Pressing this button on the back of a toy's head works a small switch on the circuit board inside.

Datum: the board's rear face, on the switch's axis; heights point outward.

- Switch: plunger 3.5 mm across, tip at 5.0 mm, stroke 0.25 mm.
- Shell: a round bore of 7.6 mm or a little more. Its inner end is a seat at 8.0 mm. Its outer surface is 12.6 mm up at the axis and slopes 13°.
- Inside the shell, a flat wall runs 3.86 mm above the axis. More than 3.6 mm below the axis, only a round way of 7.7 mm is free.
- The button goes in from inside before the board, and must not fall out or press the switch when left alone.
- Its face should follow the shell's slope and always sit the right way up.
- A child's finger presses it. 50,000 a year.

The sloping face is what makes this more than a plain plug: turned in its bore, the button would look wrong. Its inner flange, 9.7 x 6 mm, therefore has a straight top edge that runs 0.1 mm under the flat wall and keys it. Alone it doesn't bar a button that is put in upside down: the edge then lies 3.75 mm below the axis, only 0.15 mm too low for the room there, and the body's 0.2 mm of play in the bore lets it past. So the shell's designer is asked for two ribs inside the shell, 0.9 mm thick and centred 4.2 mm to either side of the axis. Their top edges run 2.8 mm below the axis, and they reach in from the seat to a height of 6.0 mm. The flange's lower edge, 2.25 mm below the axis, clears them by 0.55 mm. Upside down, the straight edge lands on their ends, and overlaps them by 0.7 mm even with the play taken up. The button then stops 1.7 mm too far in, and its stem keeps the board from seating. Until the shell has these ribs, see on every shell that the face follows the slope before the board goes in.

The flange also keeps the button in the shell. It stops 0.3 mm short of the seat, so the shell never pushes the button onto the switch. A 2 mm stem ends at the plunger's tip and passes the press straight to it.

ABS is moulded with the parting behind the flange. The body is 7.3 mm across, at least 0.15 mm clear of the bore all round. It is hollow round the stem, with a 1.1 mm side wall. The face is cut at 13°, stands a little under 1 mm proud of the shell, and has its edge rounded 0.5 mm for the finger.

The model, in build123d:

```python
"""Button."""

import math
from functools import cache
from build123d import *

REAR = -1
draft = 0.8
play = 0.1
take_up = 0.3  # the air that keeps a switch free
button_d = 7.3
button_face = 27.3
button_slope = 13
button_seat = 21.8
button_flange = (9.7, 6)  # its top edge keys the sloping button under the shell's flat wall, and its lower edge clears the two ribs asked of the shell
board_y = -13.8
tact_height = 5


def sin(degrees):
    return math.sin(math.radians(degrees))


def cos(degrees):
    return math.cos(math.radians(degrees))


def tan(degrees):
    return math.tan(math.radians(degrees))


def pin(x, z, d, side, start, end, taper=draft):
    """A round feature, d across at start, that narrows toward end (widens, if taper is negative)."""
    length = abs(end - start)
    way = Plane((x, side * start, z), x_dir=(0.6, 0, 0.8), z_dir=(0, side * (end - start), 0))
    return Solid.make_cone(d / 2, d / 2 - length * tan(taper), length, way) if taper else Solid.make_cylinder(d / 2, length, way)


def pad(outline, side, start, end, taper=draft):
    """The same for any outline in x and z."""
    near = outline.face().outer_wire()
    far = near.offset_2d(-abs(end - start) * tan(taper), kind=Kind.INTERSECTION) if taper else near
    return Solid.make_loft([Plane.XZ.offset(-side * start) * near, Plane.XZ.offset(-side * end) * far], ruled=True)


def oblong(x, z, width, height, radius=0, turn=0):
    with BuildSketch() as outline:
        with Locations(Location((x, z), turn)):
            if not radius:
                Rectangle(width, height)
            elif 2 * radius < min(width, height):
                RectangleRounded(width, height, radius)
            else:
                SlotOverall(width, height)
    return outline.sketch


@cache
def make_button():
    """It rests on the switch's plunger, with air between its flange and the shell.

    The board's rear face lies at y = -13.8; outward is -y, and up is +z."""
    front = button_seat - take_up
    with BuildPart() as button:
        add(pin(0, 0, button_d, REAR, front - 1, button_face + 2))
        split(bisect_by=Plane((0, -button_face, 0), z_dir=(0, cos(button_slope), -sin(button_slope))))
        fillet(button.faces().sort_by(Axis.Y)[0].edges(), 0.5)
        add(pad(oblong(0, (button_d - button_flange[1]) / 2 + play, *button_flange, 1), REAR, front - 1, front))
        add(pin(0, 0, button_d - 2.2, REAR, front - 1, button_face - 1.8, 1), mode=Mode.SUBTRACT)
        add(pin(0, 0, 2, REAR, tact_height - board_y, button_face - 1.5, -draft))  # the stem that presses the switch
    return button.part


result = make_button()
```
